A 230 V control cabinet stands under pumps and water tubes, and this part keeps leaks out of it. Measured from the middle of the cabinet's lower front edge, the side walls' inner faces are 349 mm to each side, the back wall's inner face is 598 mm behind, and the walls end at 537 mm height. At the front, 2 mm thick returns reach inward to 329 mm from the middle. A collar round the door opening has its upper side at 511 mm and reaches from 2 mm behind the front edge to 15.8 mm ahead of it; it leads water away to the sides. The mounting plate inside reaches 458 mm. The only load is dripping water. 25 a year.

Water has to leave at the front, where the collar can catch it. The top face therefore lies at 533 mm, 4 mm below the side and back walls, which act as a rim. Only the front is open: there the sheet folds down in an apron 657 mm wide that ends on the collar at 511 mm. Water runs over the bend and drops on the collar ahead of it.

The main sheet is 698 mm wide and fills the space between the walls. The apron is narrower and lies just ahead of the returns, 0.5 mm inside their edges, so the seam can be welded tight. There are no holes, since each would need a seal.

DC01 of 2 mm takes a continuous weld and folds with a 2 mm inside radius. Laser cutting and one bend make the piece; the coat follows after welding and covers the seams.

CAD program (CadQuery, mm):

```python
"""Cabinet top. Welded tight all round; what falls on it runs over its apron into the gutter."""

import cadquery as cq

SHEET = 2
CABINET_HALF = 351
CABINET_D = 600
CABINET_H = 537
RETURN = 22
TOP_SUNK = 4
COLLAR_Z = (86, 511)

CABINET_IN, COLLAR_X, TOP_Z = CABINET_HALF - SHEET, CABINET_HALF - RETURN, CABINET_H - TOP_SUNK

top = (
    cq.Workplane("XY", origin=(0, SHEET, TOP_Z - SHEET))
    .box(2 * CABINET_IN, CABINET_D - 2 * SHEET, SHEET, centered=(True, False, False))
    .edges("|Z")
    .fillet(SHEET)
)

# Sheet bent at its corner with inside radius SHEET
apron = (
    cq.Workplane("YZ")
    .moveTo(0, COLLAR_Z[1])
    .lineTo(0, TOP_Z - 2 * SHEET)
    .tangentArcPoint((SHEET, TOP_Z - SHEET), relative=False)
    .lineTo(40, TOP_Z - SHEET)
    .lineTo(40, TOP_Z)
    .lineTo(SHEET, TOP_Z)
    .tangentArcPoint((-SHEET, TOP_Z - 2 * SHEET), relative=False)
    .lineTo(-SHEET, COLLAR_Z[1])
    .close()
    .extrude(COLLAR_X - 0.5, both=True)
)

result = top.union(apron)
```
